Between motor and wheel, a toy robot's gearbox has three equal reduction steps in a row. One piece is wanted that serves on both pins between them, two per robot side: 400,000 a year.

Datum: the face on which the gear bears.

- It turns on a fixed steel pin, 1.5 mm across, between two faces 4.9 mm apart.
- Driven by a 10-tooth pinion, module 0.5, 20 degrees, shifted out by 0.3 module, at a centre distance of 9.2 mm.
- It drives a 27-tooth wheel, shifted in by 0.3 module, also at 9.2 mm. That wheel begins 2.5 mm above the datum and is up to 2.2 mm thick.
- Each step reduces 2.7 to 1.
- Worst load, with the robot's wheel blocked: 30 mN m on the driven wheel.
- Greased once; no noise complaints.

All three steps have the same ratio, centre distance and spacing, so one acetal moulding with 27 and 10 teeth serves all four places.

The large gear is 2 mm wide. That leaves 0.5 mm to the next wheel, which starts at 2.5. The pinion runs on to 4.7 mm, covers that wheel's full width and leaves 0.2 mm of end play.

Blocked, the pinion's tooth carries 30 / 6.75 = 4.4 N. Over 2.2 mm at module 0.5, with a form factor of 0.25, the root sees 16 MPa. Acetal holds that and runs on steel with one greasing.

The bore is 1.6 mm, 0.1 over the pin, with a chamfer at each end. A ring in the large gear's face is sunk by 0.5 mm. The mould's gate lies in it, so its stub can't touch the thrust face.

The model, in CadQuery:

```python
"""Compound gear."""

import math
import cadquery as cq

MODULE = 0.5
SMALL = 10
LARGE = 27
SHIFT = 0.3
BACKLASH = 0.08
GEAR_W = 2
GEAR_STEP = 2.5
GEAR_L = 2 * GEAR_STEP - 0.3
WEB_R = (3.5, 5)
GATE_SINK = 0.5
PIN_D = 1.5
RUN = 0.1


def turned(*profile):
    """A profile (radius, height) revolved about the z axis."""
    return cq.Workplane("XZ").polyline(profile).close().revolve(360, (0, 0), (0, 1))


def gear_outline(teeth):
    """Involute teeth, one centred on +x; pinions are shifted out, wheels in."""
    shift, addendum = (SHIFT, 0.8) if teeth == SMALL else (-SHIFT, 1)
    pitch, angle = MODULE * teeth / 2, math.radians(20)
    base, tip, root = pitch * math.cos(angle), pitch + MODULE * (addendum + shift), pitch - MODULE * (1.35 - shift)
    middle = (base + tip) / 2

    def involute(a):
        return math.tan(a) - a

    def half(r):
        thickness = MODULE * (math.pi / 2 + 2 * shift * math.tan(angle)) - BACKLASH
        return thickness / (2 * pitch) + involute(angle) - involute(math.acos(min(base / r, 1)))

    def at(r, side, k):
        a = 2 * math.pi * k / teeth + side * half(r)
        return r * math.cos(a), r * math.sin(a)

    outline = cq.Workplane("XY").moveTo(*at(root, -1, 0))
    for k in range(teeth):
        if k:
            outline = outline.lineTo(*at(root, -1, k))
        outline = (
            outline.lineTo(*at(base, -1, k))
            .threePointArc(at(middle, -1, k), at(tip, -1, k))
            .lineTo(*at(tip, 1, k))
            .threePointArc(at(middle, 1, k), at(base, 1, k))
            .lineTo(*at(root, 1, k))
        )
    return outline.close()


def gear_web(sink=GATE_SINK):
    inner, outer = WEB_R
    return turned((inner, 0), (outer, 0), (outer - 0.1, sink), (inner + 0.1, sink))


def running_bore(d, length, size=0.3):
    """A through bore with a chamfer at both mouths."""
    r = (d + RUN) / 2
    return turned(
        (0, 0), (r + size, 0), (r, size), (r, length - size), (r + size, length), (0, length)
    )


result = (
    gear_outline(LARGE)
    .extrude(GEAR_W)
    .union(gear_outline(SMALL).extrude(GEAR_L))
    .cut(gear_web())
    .cut(running_bore(PIN_D, GEAR_L))
)
```
